- Carries the rear of the right thigh cuff of an exoskeleton from the leg's strut.
- Datum: the thigh tube's axis, and height above the knee's axis.
- Strut: a flat seam 27.5 mm behind the axis, with two holes, 6.4 mm across and 4 deep, 8 mm inward at 130 and 210.
- Cuff: its cloth outside is a rounded oval, centred 98 mm inward and 8 forward. At 220 its radii are 84 across and 86 fore and aft; at 110 they have shrunk to 0.87, toward a point 14 inward and 20 behind. The cloth reaches from 120 up to 229 at the strut and to 218 at the back. The plate holds the cloth from the strut round to the back of the thigh.
- Load: the pull of a lace tightened by hand, along the cloth. The pack's weight doesn't pass here.
- The calf cuff comes up behind at 120° of knee bend, so little may stand behind the thigh.
- Rain and sweat; 200 a year.

The inner face has to follow a tapered cuff and the outer one has to run smoothly out of the strut. That is a free form, for one hand, at 200 a year: I sinter it in PA12 and dye it.

It is a skin of 1.3 mm at 220, which thins with the cuff's taper to just over 1 mm at the foot, hollow toward the leg, with a rim along its edges and a flat wall at the seam. Two 6 mm pegs, 3 mm long, set it on the strut while the glue cures. Toward its tip, 92 mm inward, the plate runs down on to the cuff; from 58 mm inward on it is solid and has two upright slots of 48 x 3 mm. The broad part by the strut has three windows, which save mass, and their sides are drawn in as 1.2 mm walls that stiffen the skin round them. The cloth lies against the upper rim, the edge of the seam's wall and the tip, so the lace's pull loads the glue in shear. The lower rim runs below the cloth and only stiffens the skin.

CAD program (CadQuery, mm):

```python
"""Right thigh rear plate.

It is drawn with the thigh tube's axis at x = 194, y = 0 and the knee's axis at z = 470; x points outward, y forward and z up.
The result is then moved to its own axes: the origin lies 12 outward of the tube's axis, 18 behind it and 240 above the knee's, and x runs to the tip.
"""

from math import cos, pi, radians, sin
import cadquery as cq

# The cuff: an oval at the upper level, drawn in toward a point at the lower
CENTRE, RADII = (96, 8), (84, 86)
LEVELS, TAPER, TOWARD = (690, 580), 0.87, (180, -20)
GAP, FOLD = 75, 62  # where it opens; the radius of its bends
CUFF_FOLDS = 12
CUFF_SPAN = (LEVELS[1] - 45, LEVELS[0] + 30)  # two heights, well below and above the cuff and its plates

# The wing
SEAM = -27.5  # the y where it leaves the strut
PLAN = [(97, -82), (136, -74), (173, -59), (196, -41), (206, -18)]  # its outer face at the cuff's upper level
EDGE = [(213, 710), (179, 697, 60), (102, 687, 10), (102, 594, 10), (171, 576, 30), (189, 546), (213, 540)]
HOLLOW = 136  # hollow from that x on
WINDOWS = [[(194, 682, 3), (179, 662, 4), (179, 612, 4), (194, 594, 3)],
           [(179, 681, 2), (146, 678, 3), (146, 661, 3), (164, 661, 2)],
           [(179, 590, 2), (164, 611, 2), (146, 611, 3), (146, 594, 3)]]
SLOTS = [(132, 636), (113, 636)]
WALL, SKIN, WING_SLOT, WING_ROOT = 1.2, 1.3, (48, 3), (188, -7)
REVEAL, REVEAL_STOP = 5, 11  # how deep the sides of a rear plate's windows stand, and how far short of the seam they end square
SEAM_WINDOW = (183, 196, 7)  # in a plate's wall at the seam: x from, to, and how far from its pegs
PEG = (6, 3)  # locates a cuff plate on its strut
PEGS = [(186, 600), (186, 680)]


def outline(corners, y):
    """A polygon of x, z and fillets, ready to extrude rearward from y."""
    face = cq.Face.makeFromWires(cq.Wire.makePolygon([cq.Vector(*c[:2]) for c in corners], close=True))
    for u, v, r in (c for c in corners if len(c) > 2):
        corner = min(face.Vertices(), key=lambda vertex: (vertex.Center() - cq.Vector(u, v)).Length)
        face = face.fillet2D(r, [corner])
    sketch = cq.Workplane("XZ", origin=(0, y, 0))
    return sketch.add(face.outerWire().moved(cq.Location(sketch.plane))).toPending()


def tapered(point, z):
    """Where a point of the cuff's upper level lies at another height."""
    upper, lower = LEVELS
    toward = cq.Vector(*TOWARD)
    return toward + (cq.Vector(*point) - toward) * (1 + (TAPER - 1) * (upper - z) / (upper - lower)) + cq.Vector(0, 0, z)


def wing_plan(inset):
    centre = cq.Vector(*CENTRE)
    points = [cq.Vector(*p) - (cq.Vector(*p) - centre).normalized() * inset for p in PLAN]
    return (
        cq.Workplane("XY")
        .spline(points)
        .polyline([points[-1], cq.Vector(*WING_ROOT), cq.Vector(WING_ROOT[0], 4 * WING_ROOT[1] - 3 * points[-1].y), centre])
        .close()
        .val()
    )


def cone(plan):
    """A plan at the cuff's upper level, lofted along its taper."""
    ends = []
    for z in CUFF_SPAN:
        origin, unit = tapered((0, 0), z), tapered((1, 0), z)
        ends.append(plan.scale((unit - origin).Length).moved(cq.Location(origin)))
    return cq.Workplane(obj=cq.Solid.makeLoft(ends, True))


def cuff_rung(k):
    """A rung along the cuff's taper, k panels round a polygon outside its oval."""
    stretch, angle = 1 / cos(pi / CUFF_FOLDS), radians(GAP + 360 * k / CUFF_FOLDS)
    corner = [c + r * stretch * f(angle) for c, r, f in zip(CENTRE, RADII, (cos, sin))]
    return tuple(tapered(corner, z) for z in CUFF_SPAN)


def cuff_room():
    """All that lies inside the cuff's facing, which is bent at each rung but the one where it opens."""
    rungs = [cuff_rung(k) for k in range(CUFF_FOLDS)]
    opening = (rungs[0][0] + rungs[0][1]) * 0.5
    room = cq.Solid.makeLoft([cq.Wire.makePolygon(corners, close=True) for corners in zip(*rungs)], True)
    return (
        cq.Workplane(obj=room)
        .edges()
        .filter(lambda edge: edge.BoundingBox().zlen > 1 and (edge.Center() - opening).Length > 1)
        .fillet(FOLD)
    )


def make_right_cuff_plate():
    """A skin that flows out of the strut, hollow toward the leg, with a wall at the seam."""
    wall = SEAM - SKIN
    plate = cone(wing_plan(0)).intersect(outline(EDGE, SEAM).extrude(120)).cut(cuff_room())

    hollow = (
        cone(wing_plan(SKIN))
        .intersect(outline(EDGE, wall).offset2D(-SKIN).extrude(120))
        .intersect(cq.Workplane("YZ", origin=(HOLLOW, 0, LEVELS[0])).rect(400, 400).extrude(120))
    )
    core = cone(wing_plan(REVEAL))
    for window in WINDOWS:
        hollow = hollow.cut(outline(window, SEAM - REVEAL_STOP).offset2D(WALL).extrude(120).cut(core))
    plate = plate.cut(hollow)

    (_, low), (_, high) = PEGS
    x0, x1, margin = SEAM_WINDOW
    z0, z1 = low + margin, high - margin
    plate = plate.cut(outline([(x0, z0, 4), (x1, z0, 4), (x1, z1, 4), (x0, z1, 4)], SEAM).extrude(SKIN))
    for window in WINDOWS:
        plate = plate.cut(outline(window, wall).extrude(120))
    plate = plate.cut(cq.Workplane("XZ", origin=(0, wall, 0)).pushPoints(SLOTS).slot2D(*WING_SLOT, 90).extrude(120))

    for x, z in PEGS:
        peg = cq.Solid.makeCone(PEG[0] / 2, PEG[0] / 2 - 0.3, PEG[1], cq.Vector(x, SEAM, z), cq.Vector(0, 1, 0))
        plate = plate.union(cq.Workplane(obj=peg))

    # A cuff plate's own axes: x runs from its root to its tip
    root, tip = cq.Vector(*PLAN[-1]), cq.Vector(*PLAN[0])
    place = cq.Location(cq.Plane(origin=(root.x, root.y, EDGE[0][1]), xDir=tip - root, normal=(0, 0, 1)))
    return cq.Workplane(obj=plate.val().moved(place.inverse))


result = make_right_cuff_plate()
```
